- Job: take every collision of a round floor robot and pass it to two switches.
- Motion: 3 mm back and 3 mm to either side. The robot hits furniture at 0.3 m/s with 3.9 kg.
- Datum: robot centre, z from the floor, nose to −y.
- Room: radius 176 outside, z 20 to 79, no further back than y 10. The top deck behind it has radius 168. Below that deck, from z 25 up, the chassis has radius 164 about a centre at y 1.5.
- Guide strip below: top face at z 24.7, outer radius 171.1, with seven 3 mm holes on radius 168.6 at 0, ±28.5, ±57.5 and ±86.5° from the nose.
- Switch levers: at x ±28, y −160.5, z 29.3 to 32.5.
- Return springs: 5 mm inside, along y at x ±56, z 31.3, front ends at y −157.
- Two optical sensors look out at z 59, at the nose and 58° to the robot's right. A film 18 mm high will cover them from outside.
- 60,000 a year.

Each hit brings ½ × 3.9 × 0.3² = 0.18 J, many times a day, so I choose PC-ABS for its toughness and mould the half ring in one piece. The wall is 3.1 mm thick at the bottom, where bosses and fingers join it, and drafts to 1.9 mm at the top. There it clears the deck by 4.5 mm, because a hit from the side also pushes it back, up to 4.2 mm in all. With an inner radius of 171.4 mm at the bottom instead of 171.9 mm, it would end on the deck after 2.8 mm of sway.

Seven bosses stand over the strip's holes and take 2.2 mm thread-forming screws from below. They reach in to radius 166.1, so the outer ones would meet a plain chassis wall in a side hit after about 2 mm of sway, 1 mm short of the 3 mm asked. To clear it they would have to end at radius 167.4, which leaves only 0.3 mm of plastic beside the screw's hole. So I ask the chassis's designer for recesses 1.5 mm deep and 12 mm wide behind the six outer bosses, from z 25 to 36. The bosses use up to 1.2 mm of that depth, and the full 3 mm of sway depends on it.

Two fingers reach back to the switch levers. Their tips are 8 mm wide, so after 3 mm of sway there is still 1 mm beyond the lever's contact line. Two more fingers seat the springs, each with a 3 mm square peg that enters the coil.

The sensors look through openings of 12 × 8 mm at the nose and 11 × 8 mm at the side. Each lies along its own slide's direction, since the mould opens vertically.

The part in build123d (millimetres):

```python
"""Bumper."""

import math
from build123d import *

DRAFT = 0.6
PILOT_S = 1.75
BOSS_S = 5
BUMPER_R = 175
RIM_Z = 78
BUMPER_Z, BUMPER_END, BUMPER_TRAVEL, BUMPER_INNER = (21, RIM_Z), 9, 3, 171.9  # the wall clears the deck in a full side hit, 4.2 in all
BUMPER_SCREW_R, BUMPER_SCREWS = 168.6, (0, 28.5, -28.5, 57.5, -57.5, 86.5, -86.5)  # degrees from the nose
RETAINER_Z = (21.7, 24.7)
GUIDE_SWAY = BUMPER_TRAVEL
EYES, EYE_Z = (0, -58), 59  # dock receiver and wall sensor
PUSHER_X, PUSHER_Y, BUMP_SPRING_X, BUMP_SPRING_Y, BUMP_SPRING_Z = 28, -160.5, 56, (-157, -140), 31.3
FINGER_Z = BUMP_SPRING_Z - 1.5, BUMP_SPRING_Z + 1.5


def lean(height, draft=DRAFT):
    return abs(height) * math.tan(math.radians(draft))


def polar(r, angle, about=(0, 0)):
    return about[0] + r * math.cos(math.radians(angle)), about[1] + r * math.sin(math.radians(angle))


def nose(r, angle):
    """A point at an angle from the nose, positive to the robot's left."""
    return polar(r, angle - 90)


def outline(corners, inset=0.0, z=0.0):
    """A closed sketch through corners (x, y) or (x, y, radius), moved inward by inset."""
    if sum(a[0] * b[1] - a[1] * b[0] for a, b in zip(corners, [*corners[1:], corners[0]])) < 0:
        corners = corners[::-1]
    points, bends, edges = [Vector(c[0], c[1], z) for c in corners], [], []
    for i, corner in enumerate(corners):
        a, b = (points[i] - points[i - 1]).normalized(), (points[(i + 1) % len(points)] - points[i]).normalized()
        turn = math.atan2(a.cross(b).Z, a.dot(b))
        tip = points[i] + Vector(-a.Y - b.Y, a.X + b.X) * (inset / (1 + a.dot(b)))
        r = max(corner[2] - inset * math.copysign(1, turn), 0.1) if len(corner) > 2 and corner[2] else 0
        run = r * math.tan(abs(turn) / 2)
        bends.append((tip - a * run, tip + (b - a).normalized() * (r / math.cos(turn / 2) - r) if r else None, tip + b * run))
    for (start, mid, end), following in zip(bends, [*bends[1:], bends[0]]):
        if mid is not None:
            edges.append(Edge.make_three_point_arc(start, mid, end))
        if (following[0] - end).length > 1e-5:
            edges.append(Edge.make_line(end, following[0]))
    return Wire(edges)


def prism(corners, z0, z1, inset=0.0, draft=DRAFT):
    """The sketch extruded from z0 to z1; it narrows on the way by the draft."""
    if not draft:
        return Solid.extrude(Face(outline(corners, inset, z0)), (0, 0, z1 - z0))
    return Solid.make_loft([outline(corners, inset, z0), outline(corners, inset + lean(z1 - z0, draft), z1)], ruled=True)


def rect(x0, x1, y0, y1, r=0):
    return [(x0, y0, r), (x1, y0, r), (x1, y1, r), (x0, y1, r)]


def centred(length, width, r=0, at=(0, 0)):
    return rect(at[0] - length / 2, at[0] + length / 2, at[1] - width / 2, at[1] + width / 2, r)


def block(x0, x1, y0, y1, z0, z1, r=0, draft=DRAFT):
    return prism(rect(x0, x1, y0, y1, r), z0, z1, 0, draft)


def turned(profile, at=(0, 0), arc=None):
    """The profile of corners (r, z) or (r, z, radius) revolved about z; arc: from and to, in degrees."""
    start, end = arc or (0, 360)
    return Pos(*at) * Rot(0, 0, start) * Solid.revolve(Plane.XZ * Face(outline(profile)), end - start, Axis.Z)


def pilot(at, d, mouth, floor, draft=DRAFT):
    """A cored hole, d across at half its depth, with a lead-in at its mouth."""
    way, flare = math.copysign(1, floor - mouth), lean(floor - mouth, draft) / 2
    return turned([(0, mouth - way * 0.1), (d / 2 + flare + 0.4, mouth - way * 0.1), (d / 2 + flare, mouth + way * 0.3), (d / 2 - flare, floor), (0, floor)], at)


def along_x(solid):
    """A feature whose sketch is (y, z) and whose height is x."""
    return Plane.YZ * solid


def along_y(solid):
    """A feature whose sketch is (z, x) and whose height is y."""
    return Plane.ZX * solid


def spun(solid, angle, at=(0, 0)):
    return Pos(*at) * Rot(0, 0, angle) * solid


def join(*solids):
    add(list(solids))


def cut(*solids):
    add(list(solids), mode=Mode.SUBTRACT)


def bumper_fingers(side):
    """The finger that works a switch, the one that seats a spring, and the spring's peg, in plan."""
    fingers = []
    for x, tip, width in ((PUSHER_X, PUSHER_Y, 2 * GUIDE_SWAY + 2), (BUMP_SPRING_X, BUMP_SPRING_Y[0], 6)):
        root = -math.sqrt((BUMPER_INNER + 1.6) ** 2 - x * x)
        fingers.append([(side * x - 2.6, root), (side * x + 2.6, root), (side * x + width / 2, tip), (side * x - width / 2, tip)])
    return [*fingers, rect(side * BUMP_SPRING_X - 1.5, side * BUMP_SPRING_X + 1.5, BUMP_SPRING_Y[0] - 1, BUMP_SPRING_Y[0] + 4)]


low, high = BUMPER_Z
seat, (eye_x, eye_y) = RETAINER_Z[1], nose(BUMPER_R - 1.5, EYES[1])
with BuildPart() as bumper:
    join(turned([(BUMPER_INNER, low), (BUMPER_R, low), (BUMPER_R - lean(high - low), high, 1.8), (BUMPER_INNER + lean(high - low), high)], arc=(170, 370)))
    cut(block(-190, 190, BUMPER_END - 0.6, 60, 85, 15))
    for angle in BUMPER_SCREWS:
        join(spun(prism(rect(-BOSS_S / 2, BOSS_S / 2, -BUMPER_INNER - 1, BOSS_S / 2 - BUMPER_SCREW_R, 2.2), seat, seat + 10), angle))
    join(*[prism(finger, *FINGER_Z, 0, 0) for s in (1, -1) for finger in bumper_fingers(s)])
    cut(*[pilot(nose(BUMPER_SCREW_R, a), PILOT_S, seat, seat + 8.8) for a in BUMPER_SCREWS],
        along_y(prism(centred(8, 12, 2, (EYE_Z, 0)), -180, -169)), along_x(prism(centred(11, 8, 2, (eye_y, EYE_Z)), eye_x - 7, eye_x + 7)))  # sensor windows

result = bumper.part
```
